Design the guide for one upright edge of a sliding hatch pane. The pane is acrylic, 4 mm thick, 228 mm wide and 254 mm tall, and rises 210 mm from shut to open.

The guide stands on the back of a steel door plate, which is our datum face. The pane's front lies 2.5 mm behind it. M4 studs stand on a line 6 mm outside the pane's edge. Measured from the bottom of the shut pane, they are at heights of 28, 178, 268 and 418 mm. A thin sheet-metal cheek bears on the guide's back, 12 mm behind the door plate.

A hand may push the pane inward with 150 N, shared by both guides. Drinks get splashed here, and nobody will oil it. The left and right guides may be one part. We need 400 a year.

This is a dry slide in a wet place, so I choose acetal. It runs on acrylic without oil and takes up little water. A grooved profile sawn to length needs only four drilled holes.

The section is 20 x 12 mm. Its groove is 4.8 mm wide, which gives the 4 mm pane 0.4 mm on each face. It is 8.7 mm deep: the pane enters by 8 mm and has 0.7 mm of side play. The lip behind the pane is 5.1 mm thick, as it takes the inward push. The front lip is 2.1 mm.

At 446 mm long, the guide still holds 236 of the pane's 254 mm when the hatch is open. The holes are 5.5 mm for M4 studs, so the groove can be set parallel before the nuts are tightened. They lie symmetrically, so one part turned over serves both edges.

The part in CadQuery (millimetres):

```python
"""Shutter guide. Its origin is on the line of studs, at the back of the door plate and at the middle of the guide's length,
223 mm above the bottom of the shut pane. MOUNT and SHUTTER_Y are measured from the door's front."""

import cadquery as cq

STUD_HOLE = 5.5  # room to set a unit on the M4 studs of the door plate
PANEL = 1.5
MOUNT = 2 * PANEL  # inner face of the door plate
SHUTTER_W = 228
SHUTTER_T = 4
SHUTTER_Y = 5.5
GUIDE_W = 20
GUIDE_D = 12
GUIDE_L = 446
GUIDE_X = 120
GUIDE_HOLES = (-195, -45, 45, 195)

GROOVE = (SHUTTER_Y - MOUNT - 0.4, SHUTTER_Y - MOUNT + SHUTTER_T + 0.4)
GROOVE_X = GUIDE_X - SHUTTER_W / 2 - 0.7
GUIDE_SECTION = [
    (-6, 0),
    (GUIDE_W - 6, 0),
    (GUIDE_W - 6, GROOVE[0]),
    (GROOVE_X, GROOVE[0]),
    (GROOVE_X, GROOVE[1]),
    (GUIDE_W - 6, GROOVE[1]),
    (GUIDE_W - 6, GUIDE_D),
    (-6, GUIDE_D),
]

guide = (
    cq.Workplane("XY")
    .polyline(GUIDE_SECTION)
    .close()
    .extrude(GUIDE_L / 2, both=True)
)
stud_holes = (
    cq.Workplane("XZ")
    .pushPoints([(0, z) for z in GUIDE_HOLES])
    .circle(STUD_HOLE / 2)
    .extrude(-GUIDE_D)
)

result = guide.cut(stud_holes)
```
